A welding robot's forearm rolls about its own length. This part joins the roll shaft to the forearm. Heights run forward from its rear end; angles start at the crosswise direction.

- Rear: a 70 mm shaft end enters 3 mm. It has eight M5 threads on a 58 circle, the first at 22.5°.
- Front, at 90 mm: the forearm's flange, 136 across, with a 104 mm spigot 3 mm long. It has six 6.6 mm holes on a 120 circle, the first at 0°, and a 5 mm dowel 60 mm out at 90°.
- A 7 mm wire bundle passes along the axis.
- A 5 mm gauge pin enters radially at height 7, at 180°.
- An M5 fixing for welding lines sits at height 44, at 140°. An M5 x 6 cap screw with thread lock closes it until the lines are fitted.
- Load: about 75 N m bending and 34 N m torque.
- Outside diameter at most 160 mm. Dust and spatter.
- 400 a year.

Two different screw circles, 90 mm apart, ask for a hollow drum with a web at one end and a thick rim at the other. I sand cast it upright in A356 and turn both ends, so the 70 mm and 104 mm registers run true to each other.

The barrel wall is 6 mm. At 75 N m its section of 76,000 mm³ sees only 1 MPa, so casting and stiffness set the wall, not strength. At the front it thickens inwards to give the M6 threads and the dowel metal all round.

The rear web is 9 mm thick where the shaft screws clamp it. Their heads sit inside, on a turned face 72 mm across, and are reached through the open front before the forearm goes on. A 44 mm hole in the web passes the wires. The outside is a plain 136 mm cylinder, flush with the forearm's flange, broken only by the gauge hole and a small flat for the M5 thread. That thread runs right through the 5 mm of wall left under the flat, so a screw must always stand in it to keep dust and spatter off the wires.

The part in build123d (millimetres):

```python
"""Forearm sleeve."""

import math
from functools import cache
from typing import NamedTuple
from build123d import *

class On(NamedTuple):
    """A flat face: the way it looks, and its coordinate. Places on it are (x, y), (x, z) or (y, z).
    A slanted face is given as it lies once the piece is turned by tilt."""
    way: str
    at: float
    tilt: tuple = (0, 0, 0)

    @property
    def sign(self):
        return 1 if self.way[0] == "+" else -1

    def up(self, height):
        return self._replace(at=self.at + self.sign * height)

    def plane(self):
        flat = {"X": Plane.YZ.offset(self.at), "Y": Plane.XZ.offset(-self.at), "Z": Plane.XY.offset(self.at)}[self.way[1]]
        return Plane(Rot(*self.tilt).inverse() * flat.location)

    def place(self, u=0, v=0):
        """A place on the face, with z pointing out of it."""
        return self.plane().location * Pos(u, v) * Rot(0 if self.way in ("+X", "-Y", "+Z") else 180, 0, 0)

    def lay(self, thickness):
        """Where a flat piece goes that lies on the face."""
        return (self if self.way in ("+X", "-Y", "+Z") else self.up(thickness)).plane().location


class Facing(NamedTuple):
    """A machined flat: what stands within the outline, up to rise above the face, is cut away."""
    on: On
    outline: list
    rise: float = 4


class Seat(NamedTuple):
    """A round seat with its floor on the face. A fit has a lead-in at its mouth; an island stays as a spigot."""
    on: On
    d: float
    rise: float
    points: list = [(0, 0)]
    fit: bool = False
    island: float = 0


class Holes(NamedTuple):
    """Holes that go in from the face: drilled, tapped (coarse, unless a fine pitch is given), reamed on the mill, or jig reamed to the bottom."""
    on: On
    points: list
    d: float
    depth: float
    kind: str = "tapped"
    fine: float = 0

    @property
    def pitch(self):
        return self.fine or PITCH.get(self.d, 0)


def ring(d, count, start=0.0, centre=(0, 0)):
    """Places evenly spaced on a circle."""
    turns = [math.radians(start + 360 * k / count) for k in range(count)]
    return [(centre[0] + d / 2 * math.cos(a), centre[1] + d / 2 * math.sin(a)) for a in turns]


STOCK = 3
LEAD_IN = 0.6
FOREARM_DOWEL = (5, 16)
ZERO_PIN = (5, 7)
PITCH = {3: 0.5, 4: 0.7, 5: 0.8, 6: 1, 8: 1.25, 10: 1.5, 12: 1.75, 16: 2, 20: 1.5}
CLEAR = {3: 3.4, 4: 4.5, 5: 5.5, 6: 6.6, 8: 9, 10: 11, 12: 13.5, 16: 18}
J4_BEARING = (70, 90, 10)
J4_SHAFT_HOLES = ring(58, 8, 22.5)
SLEEVE_R, SLEEVE_FROM, SLEEVE_TO, SLEEVE_WALL, SLEEVE_PILOT = 68, 162, 252, 12, 104
SLEEVE_HOLES, SLEEVE_PLUG, SLEEVE_PLUG_ANGLE = ring(120, 6), 206, 140
SLEEVE_DOWEL = (0, 60)


def dowel_hole(on, centre, dowel, grip=0):
    return Holes(on, [centre], dowel[0] - grip, dowel[1] / 2, "reamed")


def zero_hole(on, centre):
    return Holes(on, [centre], *ZERO_PIN, "jig reamed")


def port_cuts(name, on, centre, face, thread, depth, rise=3, fine=0):
    return {name + " seat": Seat(on, face, rise, [centre]), name + " hole": Holes(on, [centre], thread, depth, fine=fine)}


SLEEVE_LENGTH = SLEEVE_TO - SLEEVE_FROM
SLEEVE_SIDE = On("+X", SLEEVE_R - 1, (0, 0, -SLEEVE_PLUG_ANGLE))
SLEEVE_CUTS = {
    "shaft holes": Holes(On("-Z", 3), J4_SHAFT_HOLES, CLEAR[5], SLEEVE_WALL, "drilled"),
    "screw face": Seat(On("+Z", SLEEVE_WALL), 72, 2),
    "forearm holes": Holes(On("+Z", SLEEVE_LENGTH), SLEEVE_HOLES, 6, 15),
    "dowel hole": dowel_hole(On("+Z", SLEEVE_LENGTH), SLEEVE_DOWEL, FOREARM_DOWEL),
    "J4 zero": zero_hole(On("-X", -SLEEVE_R), (0, 7)),
    **port_cuts("plug", SLEEVE_SIDE, (0, SLEEVE_PLUG - SLEEVE_FROM), 12, 5, 8, 2),
}


def tangents(outline):
    """For each circle of an outline: where its arc begins, its middle, and where it ends."""
    normals = [math.atan2(b[1] - a[1], b[0] - a[0]) - math.acos((a[2] - b[2]) / math.dist(a[:2], b[:2]))
               for a, b in zip(outline, outline[1:] + outline[:1])]
    arcs = []
    for k, (u, v, r) in enumerate(outline):
        start = normals[k - 1]
        sweep = (normals[k] - start) % math.tau if r > 0 else -((start - normals[k]) % math.tau)
        arcs.append([(u + r * math.cos(start + sweep * t), v + r * math.sin(start + sweep * t)) for t in (0, 0.5, 1)])
    return arcs


def sketch(outline, on=On("+Z", 0)):
    arcs = tangents(outline)
    edges = [edge for arc, following in zip(arcs, arcs[1:] + arcs[:1])
             for edge in (Edge.make_three_point_arc(*arc), Edge.make_line(arc[2], following[0]))]
    return on.plane() * Face(Wire(edges))


def section(points):
    """Half the section of a round piece: (radius, z) or (radius, z, corner radius)."""
    face = Face(Wire.make_polygon([(p[0], 0, p[1]) for p in points]))
    for r, z, corner in (p for p in points if len(p) == 3):
        face = face.fillet_2d(corner, [face.vertices().sort_by_distance((r, 0, z))[0]])
    return face


def turned(points, place=Location()):
    return place * Solid.revolve(section(points), 360, Axis.Z)


def prism(outline, on, low, high):
    """The outline, from one height above a face to another."""
    return Solid.extrude(sketch(outline, on.up(low)), Plane(on.place()).z_dir * (high - low))


def hole_depth(holes):
    """How deep the drill's full diameter goes."""
    return holes.depth + {"tapped": 3 * holes.pitch, "reamed": 1}.get(holes.kind, 0)


def drill_size(holes):
    return {"tapped": round(holes.d - holes.pitch + 0.01, 1), "drilled": holes.d}.get(holes.kind, round(holes.d - 0.2, 1))


def machine(cuts):
    """Cuts faces, seats and holes into the piece that is being built."""
    drilled = []
    for cut in cuts.values():
        if isinstance(cut, Facing):
            add(prism(cut.outline, cut.on, 0, cut.rise), clean=False, mode=Mode.SUBTRACT)
            continue
        r = cut.d / 2
        if isinstance(cut, Seat):
            mouth = [(r, cut.rise - LEAD_IN), (r + LEAD_IN, cut.rise)] if cut.fit else [(r, cut.rise)]
            profile = [(cut.island / 2, 0), (r, 0), *mouth, (cut.island / 2, cut.rise)]
            add([turned(profile, cut.on.place(*p)) for p in cut.points], clean=False, mode=Mode.SUBTRACT)
        else:
            core, deep = drill_size(cut) / 2, hole_depth(cut)
            below = [(core, -cut.depth), (core, -deep)] if core < r and deep > cut.depth else []
            profile = [(0, 0), (r, 0), (r, -cut.depth), *below, (0, -deep - core * math.tan(math.radians(31 if cut.kind == "jig reamed" else 20)))]
            drilled += [turned(profile, cut.on.place(*p)) for p in cut.points]
    if drilled:
        add(drilled, mode=Mode.SUBTRACT)


@cache
def sleeve_skin():
    length = SLEEVE_TO - SLEEVE_FROM
    with BuildPart() as skin:
        revolve(section([(0, -STOCK), (SLEEVE_R + 4, -STOCK), (SLEEVE_R + 2, length + STOCK), (0, length + STOCK)]), Axis.Z)
    return skin.part


@cache
def sleeve_room():
    rim = SLEEVE_PILOT / 2 - STOCK
    return turned([(0, -10), (22, -10), (22, SLEEVE_WALL + 2), (40, SLEEVE_WALL + 2), (46, SLEEVE_WALL), (SLEEVE_R - 6, SLEEVE_WALL, 6), (SLEEVE_R - 6, SLEEVE_LENGTH - 34, 6), (rim, SLEEVE_LENGTH - 20, 4),
                   (rim, SLEEVE_LENGTH + 10), (0, SLEEVE_LENGTH + 10)])


shaft, pilot, length = J4_BEARING[0] / 2, SLEEVE_PILOT / 2, SLEEVE_LENGTH
with BuildPart() as sleeve:
    add(sleeve_skin())
    add(sleeve_room(), mode=Mode.SUBTRACT)
    revolve(section([(0, 3), (shaft, 3), (shaft, LEAD_IN), (shaft + LEAD_IN, 0), (SLEEVE_R - 1, 0), (SLEEVE_R, 1), (SLEEVE_R, length - LEAD_IN), (SLEEVE_R - LEAD_IN, length),
                     (pilot + LEAD_IN, length), (pilot, length - LEAD_IN), (pilot, length - 5), (0, length - 5)]), Axis.Z, mode=Mode.INTERSECT)
    machine(SLEEVE_CUTS)

result = sleeve.part
```
